Carry 1 kg of electronics over a belt drive and keep every lead out of it; 400 a year.

Datum: the drive plate's top; x 0 its middle, y rearward. Threaded M4 posts: 45 mm high at (±140,−104) and (±140,33), 60 mm high at (±180,178). The drive reaches z 39 ahead of y 55 and z 56 behind it. A motor stand begins at y 210 within x ±43; 25 mm rods with 30 mm caps stand at (±95,225). The cover's roof is at z 96.8, its side walls at x ±243. Blocks on these walls reach in to x ±226 at y −126 to −106 and y 190 to 210; they start at the plate and must pass the shelf when the cover is lifted off.

On top, in front:
- supply, 30 mm high, at (125,−30), M3 at x ±39
- driver, 34 mm high, at (−4,−36), M4 at y ±56
- board at (−135,−35), M3 at (±65,±50)

Leads rise through 12 mm grommet holes at (±58,201). M3 tie mounts: (−200,150), (−200,70), (−150,150), (−72,150), (−48,150), (58,150), (212,150), (212,70), (−115,−101). A ribbon hangs down in front.

One sheet can be both shelf and guard. At the rear it must clear z 56, so its underside lies at 60 mm there. Carrying that level forward would put the 34 mm driver's top at 96 mm, 0.8 mm under the roof. So the sheet steps down 15 mm at y 46, and the units stand on the lower part, whose top is at 47 mm.

In front it folds down to 3 mm above the plate, which keeps the hanging ribbon away from the belts. At the rear two tongues run out to y 213 for the grommets, between motor stand and rods.

Aluminium 5052 takes these folds without cracking, and 2 mm is enough over six posts for 1 kg. The outline and all holes are laser-cut. The driver and the board get holes for pressed-in nuts and standoffs, so they are fitted from above; the supply is screwed from below before the deck goes in.

CAD program (CadQuery, mm):

```python
"""Deck. z = 0 is the top of its lower part, 47 above the drive plate's top; x and y are the brief's."""

import cadquery as cq

CLEAR = {2: 2.4, 2.5: 2.7, 3: 3.4, 4: 4.5, 5: 5.5, 6: 6.6, 8: 9}
CLINCH_HOLE = {3: 4.2, 4: 5.4}


def pairs(x, *ys):
    """Points left and right of the middle, at each y."""
    return [(side * x, y) for y in ys for side in (-1, 1)]


def corners(x, y, about=(0, 0)):
    return [(about[0] + a, about[1] + b) for a, b in pairs(x, -y, y)]


def in_column(points):
    return [(x, y + COLUMN_Y) for x, y in points]


STATION_PITCH = 140
COLUMN_Y = 225
GLANDS = pairs(58, -24)
CHASSIS_W = 482
DECK_T, DECK_POSTS, GUARD_POSTS = 2, pairs(STATION_PITCH, -104, 33), pairs(180, 178)
DECK_FRONT, DECK_SKIRT, DECK_STEP_Y, DECK_RISE, DECK_REAR = -118, 44, 46, 15, 213
DECK_PLAN = [(222, DECK_FRONT - 1), (222, -98, 3), (236, -98, 5), (236, 186, 5), (72, 186, 3), (72, DECK_REAR, 4), (47, DECK_REAR, 4), (47, 203, 3)]  # its right half
KEY_TIE = (-115, -101)
DECK_TIES = {"ports": (-200, 150), "ports front": (-200, 70), "bath": (-150, 150), "sockets": (-72, 150), "switches": (-48, 150), "motors": (58, 150), "mains": (212, 150), "mains front": (212, 70)}
SUPPLY_AT, SUPPLY_HOLES, DRIVER_AT, DRIVER_HOLES = (125, -30), 78, (-4, -36), 112
MAIN_AT = (-135, -35)
MAIN_SIZE = (140, 110)
MAIN_SCREWS = corners(MAIN_SIZE[0] / 2 - 5, MAIN_SIZE[1] / 2 - 5, MAIN_AT)
GROMMET_HOLE = 12
SUPPLY_SCREWS = [(SUPPLY_AT[0] + side * SUPPLY_HOLES / 2, SUPPLY_AT[1]) for side in (-1, 1)]
DRIVER_SCREWS = [(DRIVER_AT[0], DRIVER_AT[1] + side * DRIVER_HOLES / 2) for side in (-1, 1)]


def prism(points, plane, width):
    """A prism through corners (u, v) or (u, v, radius), width / 2 to each side of the plane."""
    body = (
        cq.Workplane(plane)
        .workplane(offset=-width / 2)
        .polyline([p[:2] for p in points])
        .close()
        .extrude(width)
    )
    for u, v, radius in (p for p in points if len(p) == 3):
        spot = cq.Plane.named(plane).toWorldCoords((u, v, 0)).toTuple()
        body = body.edges(cq.selectors.NearestToPointSelector(spot)).fillet(radius)
    return body


INSIDE, OUTSIDE = DECK_T, 2 * DECK_T  # bend radii
PROFILE = [
    (DECK_REAR + 1, DECK_RISE),
    (DECK_STEP_Y, DECK_RISE, OUTSIDE),
    (DECK_STEP_Y, 0, INSIDE),
    (DECK_FRONT, 0, OUTSIDE),
    (DECK_FRONT, -DECK_SKIRT),
    (DECK_FRONT + DECK_T, -DECK_SKIRT),
    (DECK_FRONT + DECK_T, -DECK_T, INSIDE),
    (DECK_STEP_Y + DECK_T, -DECK_T, OUTSIDE),
    (DECK_STEP_Y + DECK_T, DECK_RISE - DECK_T, INSIDE),
    (DECK_REAR + 1, DECK_RISE - DECK_T),
]

plan = prism(DECK_PLAN + [(-x, *rest) for x, *rest in DECK_PLAN[::-1]], "XY", 2 * (DECK_SKIRT + 1))
deck = prism(PROFILE, "YZ", CHASSIS_W).intersect(plan)

deck = (
    deck.copyWorkplane(cq.Workplane("XY", origin=(0, 0, DECK_RISE)))
    .pushPoints(DECK_POSTS + GUARD_POSTS)
    .hole(CLEAR[4])
    .pushPoints([*SUPPLY_SCREWS, KEY_TIE, *DECK_TIES.values()])
    .hole(CLEAR[3])
    .pushPoints(in_column(GLANDS))
    .hole(GROMMET_HOLE)
    .pushPoints(DRIVER_SCREWS)
    .hole(CLINCH_HOLE[4])
    .pushPoints(MAIN_SCREWS)
    .hole(CLINCH_HOLE[3])
)

result = deck
```
